Between the shoulder cheeks of a small welding robot, a round opening gives access to the screws and cables of the waist joint. It has to be closed against dust and spatter, and opened again for service.

- Opening: 86 mm across.
- Round it: a flat recess 104.4 mm across and 2.9 mm deep.
- Threads: four M3, on a 95 mm circle, evenly spaced. They are drilled 9 mm deep, and so right through the metal under the recess, which is about 5.6 mm thick there, into the room with the cables.
- Free height: 5 mm above the recess floor, screw heads included, because the arm swings over it.
- Load: none beyond its own weight and a hand leaning on it.
- Quantity: 120 a year.

A flat disc does the job, so it is cut by laser from 5052 aluminium sheet and painted. No forming and no tool are needed.

At 104 mm across it drops into the recess with 0.2 mm of room all round. At 2 mm thick the sheet bears a leaning hand, and it lies 0.9 mm below the recess's rim. 5052 is a stock sheet at 2 mm, but not at 1.9 mm, which would lie only 0.1 mm lower. Low button heads on top stay well inside the 5 mm of free height: they are 1.65 mm high, and end 3.65 mm above the recess floor.

The four holes are 3.4 mm, which lets the screws find their threads. They leave 2.8 mm of metal to the rim. The lid rests on a ledge 9 mm wide all round the opening.

The part in OpenSCAD (millimetres):

```openscad
// Saddle lid.

$fn = 96;

clear_3 = 3.4;
saddle_lid_d = 104;
saddle_lid_t = 2;  // a stock thickness of 5052 sheet
saddle_lid_pcd = 95;
eps = 0.01;

module circle_of(pcd, n, start = 0) {
    for (k = [0 : n - 1])
        rotate([0, 0, start + k * 360 / n])
            translate([pcd / 2, 0, 0])
                children();
}

difference() {
    cylinder(d = saddle_lid_d, h = saddle_lid_t, $fn = 192);
    circle_of(saddle_lid_pcd, 4, 45)
        translate([0, 0, -eps])
            cylinder(d = clear_3, h = saddle_lid_t + 2 * eps);
}
```
